A sealed ball bearing in a belt tensioner's pulley faces road spray and grit on its open side. Design a cover that stands still while the pulley turns.

Take the bearing's outer face as zero. The fixed inner ring is 17 mm in the bore and 24.4 mm outside. An M10 bolt with a 22.3 mm flange clamps it with about 15 kN, through whatever you put between. Everything beyond the inner ring rotates. The wheel's hub, from 37 to 46 mm diameter, stands 1.5 mm high. Outside it, ribs climb from 1 mm high at 46 mm diameter to 5 mm at 64 mm. There are 26, about 1 mm thick, and between them the wheel is open down to its web, 5 mm below zero. The wheel's rim ends 7 mm high, and its bore is 64 mm.

Temperatures run from −30 to +100 °C. Quantity: 100,000 a year.

The cover can only be held by the inner ring, so it doubles as the bolt's washer. That calls for metal: 1 mm deep-drawing steel, DC01, blanked, drawn and pierced, then coated with zinc flake against the spray.

The centre is flat to just beyond the bolt's flange, with a 10.5 mm hole. From there the wall climbs steeply, so it leaves the turning parts at once and passes 4.5 mm over the hub. The top ends 7 mm high, level with the wheel's rim.

At 54.5 mm across, the cover reaches past the hub, and its edge turns down to 4.2 mm. The ribs are 2.8 mm high there, so they pass about 1.4 mm under the edge. Between the ribs the way in is about 9 mm high, down to the web, so the cover keeps off direct spray and grit but doesn't seal. What gets under the edge still has to climb inward over the hub, while the turning ribs fling it out, and the bearing's own seal must stop the rest. Inside bend radii of 1.5 to 2 mm suit the drawing.

The part in CadQuery (millimetres):

```python
"""Dust shield."""

import math

import cadquery as cq

SHIELD_D, SHIELD_T, SHIELD_DEPTH, SHIELD_HOLE = 54.5, 1, 6, 10.5
SHIELD_LIP_R = SHIELD_D / 2 - SHIELD_T
SHIELD_DISH = [(13.1, 0, 3), (16.6, SHIELD_DEPTH, 2), (SHIELD_LIP_R, SHIELD_DEPTH, 1.5)]

# The upper face: the same corners, one thickness away, as (radius, z, corner radius)
(foot_r, _, foot_fillet), (brow_r, _, brow_fillet), (_, _, lip_fillet) = SHIELD_DISH
shift = SHIELD_T * math.tan(math.atan2(SHIELD_DEPTH, brow_r - foot_r) / 2)
upper = [
    (foot_r - shift, SHIELD_T, foot_fillet - SHIELD_T),
    (brow_r - shift, SHIELD_DEPTH + SHIELD_T, brow_fillet + SHIELD_T),
    (SHIELD_D / 2, SHIELD_DEPTH + SHIELD_T, lip_fillet + SHIELD_T),
]

result = (
    cq.Workplane("XZ")
    .polyline(
        [(SHIELD_HOLE / 2, 0)]
        + [p[:2] for p in SHIELD_DISH]
        + [(SHIELD_LIP_R, SHIELD_DEPTH - 1.8), (SHIELD_D / 2, SHIELD_DEPTH - 1.8)]
        + [p[:2] for p in reversed(upper)]
        + [(SHIELD_HOLE / 2, SHIELD_T)]
    )
    .close()
    .revolve(360, (0, 0, 0), (0, 1, 0))
)

for r, z, fillet in SHIELD_DISH + upper:
    result = (
        result.edges("%CIRCLE")
        .filter(lambda e: abs(e.radius() - r) < 1e-3 and abs(e.Center().z - z) < 1e-3)
        .fillet(fillet)
    )
```
